At the front of a robot's forearm, a 15 mm torch cable on the axis and a 7 mm wire harness beside it part ways, and must not rub on each other as the forearm rolls. The guide sits where two castings join. One has a 90 mm H7 bore, 16 mm deep; the other's spigot, with a 74 mm hole, enters that bore by 4 mm. Beyond the bore's floor the torch cable goes on through a 36 mm hole, and the harness through a duct that spans 23 to 40 mm above the axis. The harness arrives finished, with plugs larger than itself at its ends. 400 robots a year, one guide in each.

What matters is a smooth hold for two cables and a way to get the finished harness in. Acetal is slippery and springy, and a disc of it is quickly turned from rod.

The joint traps the disc without screws. The spigot leaves 12 mm of the 16 mm bore. A disc 12 mm thick would have no play there: one turned 0.1 mm too thick would hold the castings' faces apart, and as the plastic creeps, the joint's screws would slacken. So the disc is 11.6 mm thick, give or take 0.1 mm, and the castings meet first even if bore and spigot are each 0.1 mm out.

It is 90.08 mm across, a light press that centres it but does not stop it from turning in the cold. Acetal shrinks more than the aluminium round it, by 0.008 mm across for each degree, so 10 degrees below the temperature of fitting the press is gone. So the disc has a 4.5 mm hole, 30 mm below the axis, for a 4 mm pin that stands 6 mm out of the bore's floor and lets it turn by only about half a degree either way. The designer of the casting with the bore is asked for this pin, 12 mm long, and for its hole, 4 mm H7 and 8 mm deep.

The torch cable has a 30 mm hole, flared at both faces to 36 mm, so that it can twist and wander without meeting an edge. The harness hole is 7 mm wide and 30 mm above the axis, inside the duct's span. At the narrow part of the centre hole, 11.5 mm of plastic separates the two.

A slot runs from the harness hole to the rim. It is 6 mm wide, so the 7 mm harness snaps in from the side and stays there. On square edges the harness would chafe as the forearm rolls, so those of this hole and its slot are rounded by 1 mm at both faces, and the lips where the slot meets the hole by 2 mm.

The part in CadQuery (millimetres):

```python
"""Cable guide: z runs along the forearm's axis, from the spigot's end to the bore's floor, and y is up."""

import math
import cadquery as cq

TUBE_SPIGOT_D = 90
WRIST_BUNDLE = 7
GUIDE_HOLE_AT = (0, 30)
GUIDE_SLOT = 6
GUIDE_LIP, GUIDE_EDGE = 2, 1  # radii of the lips between hole and slot, and of the edges at both faces
GUIDE_FACES = (0.4, 12)  # the disc lies on the bore's floor, and its play at the spigot lets the castings meet first
GUIDE_PIN_AT, GUIDE_PIN_HOLE = (0, -30), 4.5  # for the 4 mm pin that keeps the disc from turning
CABLE_GUIDE_PROFILE = [(19, -0.6), (43.4, -0.6), (45.04, 0.9), (45.04, 10.8), (44, 13), (19, 13), (15, 9), (15, 3.4)]  # runs on past both faces


def slotted_plate():
    """A square larger than the disc, with the harness hole and its slot; round lips lead from one into the other."""
    v, r, half, far = GUIDE_HOLE_AT[1], WRIST_BUNDLE / 2, GUIDE_SLOT / 2, TUBE_SPIGOT_D / 2 + 5
    turn = math.acos((half + GUIDE_LIP) / (r + GUIDE_LIP))
    top = v + (r + GUIDE_LIP) * math.sin(turn)
    right, left = (
        [(side * (half + GUIDE_LIP * (1 - math.cos(turn * share))), top - GUIDE_LIP * math.sin(turn * share)) for share in (0, 0.5, 1)]
        for side in (1, -1)
    )
    return (
        cq.Workplane("XY", origin=(0, 0, GUIDE_FACES[0]))
        .moveTo(far, far)
        .lineTo(half, far)
        .lineTo(*right[0])
        .threePointArc(right[1], right[2])
        .threePointArc((0, v - r), left[2])
        .threePointArc(left[1], left[0])
        .lineTo(-half, far)
        .lineTo(-far, far)
        .lineTo(-far, -far)
        .lineTo(far, -far)
        .close()
        .extrude(GUIDE_FACES[1] - GUIDE_FACES[0])
        .faces("<Z or >Z")
        .edges()
        .fillet(GUIDE_EDGE)
    )


pin_hole = cq.Workplane("XY").center(*GUIDE_PIN_AT).circle(GUIDE_PIN_HOLE / 2).extrude(GUIDE_FACES[1] + 1)

guide = (
    cq.Workplane("XZ")
    .polyline(CABLE_GUIDE_PROFILE)
    .close()
    .revolve(360, (0, 0, 0), (0, 1, 0))
    .intersect(slotted_plate())  # the finished harness snaps in from the rim
    .cut(pin_hole)
)

result = guide
```
